The pusher motor of a 3.6 kg drone needs a bulkhead in the foam tail. All positions are from the propeller's axis.

The tail's two halves close round the bulkhead in a groove with a 70.4 x 60.4 mm outline, wide by high, with 20 mm corner radii; the groove may be up to 5 mm wide. A flat metal cross on the rear face carries the motor. It is held by four M3 screws on a 48 mm circle, at 45° to the vertical, into tee nuts with barrels 4.2 mm across and 2.8 long. The heads of the motor's own screws stand forward of the cross, out to 15.3 mm from the axis.

Thrust is 28 N forward and torque 0.46 N·m. Cooling air from the body has to leave here, and the three motor leads must come through low down with their plug, to be mated outside. One per aircraft, 500 a year.

The loads are small: 7 N of thrust at each screw, and 0.46 / (4 x 0.024) = about 5 N from torque. Laser-cut plywood carries them, glues well to foam and lets the tee nuts' prongs bite.

It is 4 mm thick, so the 2.8 mm barrels end inside the wood and the screws pull the cross down on plywood. The outline is 70 x 60 with 20 mm corners, 0.2 mm clear of the groove all round.

A 32 mm bore clears the motor's screw heads by 0.7 mm. Round it are four air outlets, 7 x 18 mm, above, below and to each side, between the tee nuts. The lowest opens into the bore through a gap 14 mm wide. That makes one larger opening for the leads, through which their plug can be drawn out before the motor is screwed down.

The part in OpenSCAD (millimetres):

```openscad
// Firewall, drawn from the propeller's axis with y down and z aft.

$fn = 96;

TEE_NUT_D = 4.2;
FIREWALL = [70, 60, 4];
FIREWALL_R = 20;
FIREWALL_BORE = 32;
OUTLET = [7, 18];
OUTLET_R = 22.5;
CROSS_R = 24;

eps = 0.01;

module rounded_rectangle(size, r) {
    offset(r = r)
        square([size.x - 2 * r, size.y - 2 * r], center = true);
}

module firewall() {
    linear_extrude(height = FIREWALL.z)
        difference() {
            rounded_rectangle([FIREWALL.x, FIREWALL.y], FIREWALL_R);
            circle(d = FIREWALL_BORE);
            for (a = [45 : 90 : 315])
                rotate(a) translate([CROSS_R, 0])
                    circle(d = TEE_NUT_D);
            // air outlets; the phases pass through the lowest
            for (a = [0 : 90 : 270])
                rotate(a) translate([OUTLET_R, 0])
                    rounded_rectangle(OUTLET, 3);
            // which opens into the bore, for their plug
            translate([0, FIREWALL_BORE / 2])
                square([OUTLET.y - 4, OUTLET.x + 4], center = true);
        }
}

firewall();
```
